Inside a valve positioner, a shaft that turns 90 degrees anticlockwise must swing a lever evenly through 9.3 degrees, also anticlockwise. With the shaft's axis as datum, the lever's pivot is at x = 43, y = -21 mm, and its 10 mm ball-bearing roller starts centred at x = 0, y = -16 mm. The part to be designed sits on a shoulder of the shaft, whose end is 6 mm round with two flats 5 mm apart and an M6 thread. The case wall is 21 mm from the axis. A light spring holds the roller on with less than 1 N. End stops may be reset by 5 degrees at both ends. The inside is dry, and 3,000 are made a year.

Even swing over the quarter turn is the whole job, so the outline comes from the lever's own geometry. I turn the lever in step with the shaft, plot the roller's centre every 15 degrees, join the points with arcs and set the edge 5 mm inside that path. The edge rises from 11 to 18 mm from the axis.

The working edge runs more than 10 degrees past both ends, so a reset stop can't bring the roller off it. Even there the cam stays inside the 21 mm to the wall.

With under 1 N on the roller, strength doesn't matter. I laser cut the cam from 2 mm stainless 304, which needs no coating that would change the profile.

The hole is 6.2 mm with flats 5.2 mm apart. It slides on easily and sets the cam's angle roughly; the nut then clamps it on the shoulder, so the clearance doesn't become play.

The model, in CadQuery:

```python
"""Feedback cam. Swings the span lever evenly over the quarter turn; the edge lies half a roller inside the roller's path."""

import math

import cadquery as cq

TRAVEL = 90
SPAN_PIVOT = (43, -21)
BEARING_D = 10
CAM_R = 11
SPAN_SWING = 9.3
CAM_T = 2
CAM_FLATS = 5
ROLLER_AT = (-SPAN_PIVOT[0], -CAM_R - BEARING_D / 2 - SPAN_PIVOT[1])


def turn(point, angle):
    x, y = point
    c, s = math.cos(math.radians(angle)), math.sin(math.radians(angle))
    return (x * c - y * s, x * s + y * c)


path = []
for a in range(-15, 106, 15):
    x, y = turn(ROLLER_AT, SPAN_SWING * a / TRAVEL)
    path.append(turn((SPAN_PIVOT[0] + x, SPAN_PIVOT[1] + y), -a))

outline = cq.Workplane("XY").moveTo(*path[0])
for k in range(0, 8, 2):
    outline = outline.threePointArc(path[k + 1], path[k + 2])
cam = (
    outline.threePointArc((5, 15), path[0])
    .close()
    .offset2D(-BEARING_D / 2, "intersection")
    .extrude(CAM_T)
)

bore = (
    cq.Workplane("XY")
    .circle(3.1)
    .extrude(CAM_T)
    .intersect(cq.Workplane("XY").rect(CAM_FLATS + 0.2, 8).extrude(CAM_T))
)

result = cam.cut(bore)
```
